A workshop heater's box weighs 15 N and is carried in one hand by this part, which must take 40 N upward when the box is jerked. It stands on the flat steel lid and is held from inside by two M4 screws, 50 mm either side of the lid's centre, whose threads stand 8.3 mm out of the lid. Nothing may rise more than 45 mm above the lid. Hands are often dirty; 3000 are needed a year.

One steel rod, bent twice, needs no joints and no tool of its own. Strength doesn't set the diameter: as a plain beam over the 100 mm between the screws, 40 N gives 1000 Nmm, or 20 MPa in an 8 mm rod. The thread does. An M4 hole leaves 2 mm of wall in 8 mm rod, but only 1 mm in 6 mm rod.

The bar's centre is 28 mm above the lid, so fingers have 24 mm under it and 92 mm between the legs, and the top ends at 32 mm. The bends have a centreline radius of 8 mm, 4 mm inside, which is half the rod. That leaves 20 mm of straight leg, enough for a hole 12 mm deep that takes the 8.3 mm of screw and ends well before the bend. Polished and chromed, it wipes clean.

The part in FreeCAD (millimetres):

```python
"""Handle."""

import math

import FreeCAD as App
import Part
from FreeCAD import Vector

HANDLE_D, HANDLE_SPAN, HANDLE_H, HANDLE_R, HANDLE_TAP = 8, 100, 28, 8, 12  # to the rod's middle

half = HANDLE_SPAN / 2
bend = HANDLE_R * (1 - math.sqrt(0.5))  # from the sharp corner to the arc's middle, along y and z

p1 = Vector(0, -half, 0)
p2 = Vector(0, -half, HANDLE_H - HANDLE_R)
p3 = Vector(0, -half + HANDLE_R, HANDLE_H)
p4 = Vector(0, half - HANDLE_R, HANDLE_H)
p5 = Vector(0, half, HANDLE_H - HANDLE_R)
p6 = Vector(0, half, 0)
path = Part.Wire([
    Part.LineSegment(p1, p2).toShape(),
    Part.Arc(p2, Vector(0, -half + bend, HANDLE_H - bend), p3).toShape(),
    Part.LineSegment(p3, p4).toShape(),
    Part.Arc(p4, Vector(0, half - bend, HANDLE_H - bend), p5).toShape(),
    Part.LineSegment(p5, p6).toShape(),
])
profile = Part.Wire([Part.makeCircle(HANDLE_D / 2, p1)])
handle = path.makePipeShell([profile], True, False)

for y in (-half, half):
    handle = handle.cut(Part.makeCylinder(2, HANDLE_TAP, Vector(0, y, 0)))  # M4

result = handle
Part.show(result)
```
